Electronics and an emergency stop button at the end of a robot's conveyor deck need a cover, 200 a year. It closes against an upright plate, over an area 442 mm wide and 144 mm high. The electronics stand up to 30 mm off that plate, with cables beyond them. A ledge on the plate, 1.9 mm above the cover's lower limit, has M4 nuts at -170, 0 and 170 mm from the middle, 28 mm out. Two 4.5 mm holes in the plate, 204.1 mm to either side of the middle and 116.1 mm above the same limit, let M4 screws from behind hold the cover's top. The stop button sits on top in the middle, in a 22.3 mm hole; its contacts hang 47 mm down and are 30 mm wide. People slap it: allow 200 N. The cover must come off for repairs.

A five-sided tray, open toward the plate, covers everything and comes off in one piece. I laser cut it from 1.9 mm 5052-H32 and fold four sides from the front face: the short ones first, then top and bottom. A mould for 200 a year wouldn't pay.

The depth of 53 mm leaves about 21 mm between the electronics and the front for cables. It also lets the stop button sit midway, 26.5 mm out, with 11.5 mm between its contacts and the plate.

A slap of 200 N acts some 25 mm from the front fold. If 100 mm of the fold carries it, the stress is about 80 MPa, well under this alloy's yield. The top therefore needs no rib.

Three 4.5 mm holes in the floor take the screws into the ledge from below, out of sight. They hold only the floor: alone, they would leave the top edge, 144 mm up, free to be pulled away from the plate. So two tabs of 3 mm 5052, 30 mm wide and 36 mm long, are welded inside under the top, flush with the open edge. The welds run on the tabs' inner side, which lets them lie flat on the plate. They sit 204.1 mm to either side of the middle, each with an M4 clinch nut 26 mm below the top's inner face, in line with the plate's upper holes. The nuts are pressed in from the inner side before the tabs are welded, so the screws from behind pull them tighter into the tabs. The flanges run close together at the corners.

The model, in build123d:

```python
"""End box."""

import math
from functools import cache
from build123d import *

SHEET = 1.9
PLATE = 3.04
RELIEF = 0.5  # a flange stops this short of its neighbour's bend
END_H = 144
BOX_W = 442
BOX_D = 53
BOX_SCREW_XS = (-170, 0, 170)
BOX_SCREW_Y = 28
WELD_TAB = (30, 36)
WELD_TAB_HOLE = 26  # below the top's inner face
CLEAR = {3: 3.4, 4: 4.5, 5: 5.5, 6: 6.6, 8: 9, 10: 11, 12: 12.5}
CLINCH_HOLE = 5.4  # for a clinch nut M4


def folded(points, t, radius=None):
    """Section of a bent sheet whose middle line runs through the points; the inside radius is one thickness unless given."""
    points = [Vector(*p) for p in points]
    ways = [(b - a).normalized() for a, b in zip(points, points[1:])]
    left = [Vector(-w.Y, w.X) * t / 2 for w in ways]
    with BuildSketch() as sketch:
        with BuildLine():
            for side in (1, -1):
                here = points[0] + left[0] * side
                for k, knee in enumerate(points[1:-1]):
                    back = ((radius or t) + t / 2) * math.tan(math.radians(ways[k].get_angle(ways[k + 1])) / 2)
                    start, end = knee - ways[k] * back + left[k] * side, knee + ways[k + 1] * back + left[k + 1] * side
                    Line(here, start)
                    TangentArc(start, end, tangent=ways[k])
                    here = end
                Line(here, points[-1] + left[-1] * side)
            Line(points[0] + left[0], points[0] - left[0])
            Line(points[-1] + left[-1], points[-1] - left[-1])
        make_face()
    return sketch.sketch


def holes(d, spots, depth, plane=Plane.XY):
    """Holes that reach depth to both sides of the plane."""
    with Locations(plane), Locations(*spots):
        Cylinder(d / 2, 2 * depth, mode=Mode.SUBTRACT)


def block(xs, ys, zs, mode=Mode.ADD):
    """A box between limits."""
    with Locations(tuple(sum(v) / 2 for v in (xs, ys, zs))):
        Box(*(abs(b - a) for a, b in (xs, ys, zs)), mode=mode)


def span(size, at=0):
    return at - size / 2, at + size / 2


BOX_SCREWS = [(x, -BOX_SCREW_Y) for x in BOX_SCREW_XS]
BOX_TAB_XS = [side * (BOX_W / 2 - SHEET - WELD_TAB[0] / 2) for side in (-1, 1)]
STOP_BUTTON_Y = -BOX_D / 2


@cache
def make_end_box():
    """Open toward y = 0."""
    t, side, back = SHEET, BOX_W / 2 - SHEET / 2, SHEET / 2 - BOX_D
    clear = 2 * t + RELIEF
    with BuildPart() as box:
        extrude(Plane.YZ * folded([(0, t / 2), (back, t / 2), (back, END_H - t / 2), (0, END_H - t / 2)], t), BOX_W / 2 - clear, both=True)
        extrude(Pos(0, 0, END_H / 2) * folded([(-side, 0), (-side, back), (side, back), (side, 0)], t), END_H / 2 - clear, both=True)
        for z in (t / 2, END_H - t / 2):  # top, bottom and sides reach out to close the corners
            block(span(BOX_W), (clear + 1 - BOX_D, 0), span(t, z))
        for x in (-side, side):
            block(span(t, x), (clear + 1 - BOX_D, 0), (t + RELIEF, END_H - t - RELIEF))
        holes(CLEAR[4], BOX_SCREWS, 5)
        holes(22.3, [(0, STOP_BUTTON_Y)], 5, Plane.XY.offset(END_H))
        top = END_H - t
        for x in BOX_TAB_XS:  # tabs welded in under the top, flush with the open edge
            block(span(WELD_TAB[0], x), (-PLATE, 0), (top - WELD_TAB[1], top))
        holes(CLINCH_HOLE, [(x, top - WELD_TAB_HOLE) for x in BOX_TAB_XS], PLATE, Plane.XZ)
    return box.part


result = make_end_box()
```
